A driverless truck's bumper has a floor of 3 mm steel sheet whose rear edge stops 6.35 mm short of the frame's front skirt. Design the piece that joins the two at the middle.

Heights are from the ground, y from the centre line. The floor's top is at 170. The skirt is a flat upright plate from 40 to 260, with M6 threads at y ±95, height 92. Cable bushes in it begin at y ±134, height 150. The screws have 18 mm washers. The bumper is a weldment, so the holes won't line up exactly.

With the truck driving hard against a wall, the bumper pushes back with 2.6 kN. The piece also carries a 90 g diode module, 56 × 38 mm, on two M4 × 10 screws through a 4 mm foot, 40 mm apart across and 28 mm in height. Indoor use, 200 a year.

The push of 2.6 kN should go straight from the floor's edge into the skirt. A flat plate as thick as the gap does that: 6.35 mm S235, laser-cut and welded to the floor's rear edge. Over the plate's 240 mm width, the 3 mm edge bears at under 4 MPa.

The plate runs from height 74 to 170, flush with the floor's top. At 240 mm wide it ends 14 mm short of each cable bush. The lower corners are rounded to 8 mm because they hang in the open.

Its two screw slots are 15 mm wide and 9 mm high. An M6 screw can shift 4.5 mm sideways and 1.5 mm in height, and the 18 mm washer still bears above and below the slot. At height 92 the screws are within reach below the floor.

The diode's M4 threads are cut straight into the plate. The screws enter by 6 mm and stop short of the skirt.

The model, in FreeCAD:

```python
"""Bumper stay."""

import FreeCAD as App
import Part
from FreeCAD import Vector

T6 = 6.35
TRAY_TOP = 170
STAY, STAY_BOLT, STAY_SLOT = (240, 74), (95, 92), (15, 9)
DIODE, DIODE_AT, DIODE_SCREW = (56, 38, 24), (80, 145), 14
X = Vector(1, 0, 0)


def slot(length, width, at):
    """A face on the YZ plane, with round ends along y."""
    y, z = at
    r = width / 2
    a = length / 2 - r
    edges = [
        Part.LineSegment(Vector(0, y - a, z - r), Vector(0, y + a, z - r)).toShape(),
        Part.Arc(Vector(0, y + a, z - r), Vector(0, y + a + r, z), Vector(0, y + a, z + r)).toShape(),
        Part.LineSegment(Vector(0, y + a, z + r), Vector(0, y - a, z + r)).toShape(),
        Part.Arc(Vector(0, y - a, z + r), Vector(0, y - a - r, z), Vector(0, y - a, z - r)).toShape(),
    ]
    return Part.Face(Part.Wire(edges))


def both(value):
    return (-value, value)


DIODE_SCREWS = [(DIODE_AT[0] + y, DIODE_AT[1] + z) for y, z in zip(both(DIODE[0] / 2 - 8), both(DIODE_SCREW))]

stay = Part.makeBox(T6, STAY[0], TRAY_TOP - STAY[1], Vector(0, -STAY[0] / 2, STAY[1]))
corners = [e for e in stay.Edges if abs(e.CenterOfMass.z - STAY[1]) < 1e-3 and abs(e.Length - T6) < 1e-3]
stay = stay.makeFillet(8, corners)

cuts = [slot(*STAY_SLOT, (y, STAY_BOLT[1])).extrude(X * T6) for y in both(STAY_BOLT[0])]
cuts += [Part.makeCylinder(4 / 2, T6, Vector(0, y, z), X) for y, z in DIODE_SCREWS]
stay = stay.cut(cuts)

result = stay
Part.show(result)
```
